- Intermediate gear of a servo. Its 1.2 mm steel pin stands on a fixed, tapered bridge that covers the motor's pinion.
- Heights from the datum, z = 0, which lies 3.5 mm below the bridge's top. The bridge is 5.4 mm across at z 0 and 5.1 at z 3.5, where the gear may rest. A fixed boss faces it at z 11.7.
- Driven by 11 teeth, module 0.3, shift +0.5, tip 4.14 mm, z -0.4 to 1.9; reduction 40:11.
- Drives 30 teeth, module 0.4, no shift, tip 13 mm, z 7.7 to 11.3; reduction 30:8.
- Both mates share one axis 7.8 mm away; 20 degrees. Between them that axis carries a 6.44 mm pinion, z 2.3 to 7.7, and below z -0.4 a 13 mm wheel. Neither may be touched.
- 41 mN m at stall, briefly; about 660 rpm; greased.
- 200,000 pieces yearly.

The input wheel has to lie around the bridge, below the only place where the pin can guide it. So the gear is a dome: a 40-tooth wheel, 1.7 mm thick, hangs from a hollow hub that clears the bridge by about 0.27 mm. The dome's 1.3 mm roof leads into a solid stem.

A short bore would let the low wheel tilt out of mesh. The bore runs from the bridge's top to the upper end, 8 mm long and 1.24 mm wide on the 1.2 mm pin.

The dome is 8 mm across and the stem 4.5, so both pass the neighbouring 6.44 mm pinion. The stem also backs the 8-tooth output pinion, which carries 41 mN m / 1.6 mm = 26 N at stall. Over the 3.1 mm of face that touch, one tooth sees about 50 MPa.

Acetal takes that for a short stall and slides on steel. Both sets of teeth and the bore's pin lie in one mould half, so they run true to each other.

CAD program (build123d, mm):

```python
"""Second gear."""

from math import acos, cos, hypot, pi, radians, sin, sqrt, tan
from build123d import *

wall, inside_r = 1.2, 0.4
bore_edge = 0.15
mesh_2 = (0.3, 7.8, (11, 0.5, 4.14), (40, 0.03, 12.8))
mesh_3 = (0.4, mesh_2[1], (8, 0.55, 4.3), (30, 0, 13))
pressure_angle, backlash = 20, 0.07  # both gears of a mesh share its backlash
tip_clearance, root_round = 0.25, 0.4  # in modules
far_pin_d = 1.2
run = 0.04
end_play, gear_gap = 0.2, 0.4
board_t = 1
board_z = 3
board_top = board_z + board_t
motor_l = 18
motor_z = board_top + motor_l
motor_seat_h = 1
deck_z = motor_z + motor_seat_h
thrust_h = 0.5
deck_top = deck_z + wall
bridge_draft = 2.5
bridge_top = 29.8
first_z = deck_top + thrust_h
first_face = 1.2
first_l = 3.9
second_z, second_face, second_pinion_face, second_hub_d = first_z + first_face + gear_gap, 1.7, 3.5, 2.3
dome_d, dome_bore, dome_roof, stem_d = 8, 5.9, 1.3, 4.5
third_z, third_pinion_face, third_face = first_z + first_l, 5.4, 3.6
gears_top = third_z + third_pinion_face + third_face
second_top = gears_top + end_play  # keeps the far pin's boss clear of the third wheel
UP = (Align.CENTER, Align.CENTER, Align.MIN)


def level(z, x=0):
    return Plane((x, 0, z))


def edges_at(builder, z):
    """The edges that lie level at height z."""
    return builder.edges().filter_by(Plane.XY).filter_by_position(Axis.Z, z - 0.001, z + 0.001)


def around(r, angle):
    return r * cos(angle), r * sin(angle)


def teeth(mesh, wheel, z):
    """Involute outline of a mesh's wheel (a gap on +x) or pinion (a tooth on +x), radial inside the base circle, with fully rounded roots."""
    module, centres, *gears = mesh
    (count, shift, tip_d), (_, _, mate_tip_d) = gears[wheel], gears[not wheel]
    alpha, step = radians(pressure_angle), 2 * pi / count
    base_r, tip_r, root_r = module * count / 2 * cos(alpha), tip_d / 2, centres - mate_tip_d / 2 - tip_clearance * module
    foot_r = root_r + root_round * module
    first, last = (sqrt(max(r * r - base_r * base_r, 0)) for r in (foot_r, tip_r))
    flank = [hypot(base_r, first + (last - first) * k / 4) for k in range(5)]

    def half(r):
        roll = acos(min(base_r / r, 1))
        return (pi / 2 + 2 * shift * tan(alpha) - backlash / module / 2) / count + tan(alpha) - alpha - tan(roll) + roll

    with BuildSketch(level(z)) as sketch:
        with BuildLine():
            for k in range(count):
                a = (k + 0.5 * wheel) * step
                for side in (-1, 1):
                    points = [around(r, a + side * half(r)) for r in flank]
                    ThreePointArc(*points[:3])
                    ThreePointArc(*points[2:])
                    if foot_r < base_r:
                        Line(around(foot_r, a + side * half(foot_r)), points[0])
                ThreePointArc(around(tip_r, a - half(tip_r)), around(tip_r, a), around(tip_r, a + half(tip_r)))
                ThreePointArc(around(foot_r, a + half(foot_r)), around(root_r, a + step / 2), around(foot_r, a + step - half(foot_r)))
        make_face()
    return sketch.sketch


def profile(points, x=0):
    """A half section of (radius, height) points about the upright axis at x."""
    with BuildSketch(Plane((x, 0, 0), x_dir=(1, 0, 0), z_dir=(0, -1, 0))) as sketch:
        Polygon(*points, align=None)
    return sketch.sketch


def bore(d, low, high):
    """Half section of a gear's bore, chamfered at its lower mouth."""
    return profile([(0, low), (d / 2 + bore_edge, low), (d / 2, low + bore_edge), (d / 2, high), (0, high)])


length, roof = second_top - second_z, bridge_top - second_z
dome_h, stem_h = roof + dome_roof, third_z + third_pinion_face - gear_gap - second_z
narrowing = (dome_h - second_face) * tan(radians(bridge_draft))
with BuildPart() as gear:
    extrude(teeth(mesh_2, True, 0), second_face)
    with Locations((0, 0, second_face)):
        Cone(dome_d / 2, dome_d / 2 - narrowing, dome_h - second_face, align=UP)
    # A solid stem rises past the third gear's pinion and backs the teeth
    with Locations((0, 0, dome_h)):
        Cone(stem_d / 2 + (stem_h - dome_h) * tan(radians(bridge_draft)), stem_d / 2, stem_h - dome_h, align=UP)
    fillet(edges_at(gear, dome_h), inside_r)
    extrude(teeth(mesh_3, False, stem_h), second_pinion_face)
    with Locations((0, 0, stem_h)):
        Cylinder(second_hub_d / 2, length - stem_h, align=UP)
    Cone(dome_bore / 2, dome_bore / 2 - roof * tan(radians(bridge_draft)), roof, align=UP, mode=Mode.SUBTRACT)
    revolve(bore(far_pin_d + run, roof, length), Axis.Z, mode=Mode.SUBTRACT)

result = gear.part
```
